An assembly trolley for a clean room has a flat rectangular top frame, 515 x 625 mm outside. This part is one of its two 625 mm sides.

- It meets the two 515 mm members square at the corners, flush above and below. They are 304 stainless box section, 45 mm square with a 3 mm wall, and their ends can be cut to suit. Each has three M3 holes through its inner wall. A panel's screws close the rear one's later; nothing closes the front one's.
- A leg, 45 mm square, stands under each corner, flush with the outside.
- Two posts, 35 mm across and 40 mm along, stand on top. Measured from the front end, their centres are at 164.5 and 466.5 mm.
- The posts bring down 160 N (front) and 320 N (rear) at rest. A crane setting the load down may double that. On one side the load acts 62 mm inboard of the posts.
- One also holds a guard rail outside.
- No open ends that collect dirt.
- 80 a year.

The corners decide the shape. A square-cut tube would leave an open end at each corner, so I cut both ends at 45° and the mitre closes itself when welded. That calls for the same section as the short members: 45 mm square, 3 mm wall, in 304 stainless, sawn to 625 mm over the long side.

Strength is no issue. With the loads doubled to 320 and 640 N, the rear leg carries 568 N. The rear post stands 136 mm from that leg's centre, so the moment is 77 N m. The section modulus is about 6,300 mm³, which gives 12 MPa. The 62 mm offset adds at most 60 N m of twist, or about 6 MPa of shear.

The posts are welded straight onto the flat top. I drill no holes, so no dirt enters through this part. The four mitred tubes form one closed ring, and air heated by the last weld would blow through it. It leaves by the short members' M3 holes, so these must be drilled before the last corner is closed, and screws fitted after. The panel's screws close the rear three. The front three would stay open and let dirt into the ring, so they must get M3x6 screws of their own.

CAD program (CadQuery, mm):

```python
"""Trolley side tube. It lies along x with its middle at the origin; its long side, the frame's outside, faces -y."""

import cadquery as cq

TROLLEY_D = 625
TUBE, TUBE_WALL, TUBE_R = 45, 3, 4


def square_tube(size, wall, radius, length):
    bore = size - 2 * wall
    inside = cq.Workplane("XY").box(length, bore, bore).edges("|X").fillet(radius - wall)
    return cq.Workplane("XY").box(length, size, size).edges("|X").fillet(radius).cut(inside)


def mitred_tube(length):
    half = length / 2
    mitre = (
        cq.Workplane("XY")
        .polyline([
            (-half - 1, -TUBE / 2 - 1),
            (half + 1, -TUBE / 2 - 1),
            (half - TUBE - 1, TUBE / 2 + 1),
            (TUBE - half + 1, TUBE / 2 + 1),
        ])
        .close()
        .extrude(TUBE, both=True)
    )
    return square_tube(TUBE, TUBE_WALL, TUBE_R, length).intersect(mitre)


result = mitred_tube(TROLLEY_D)
```
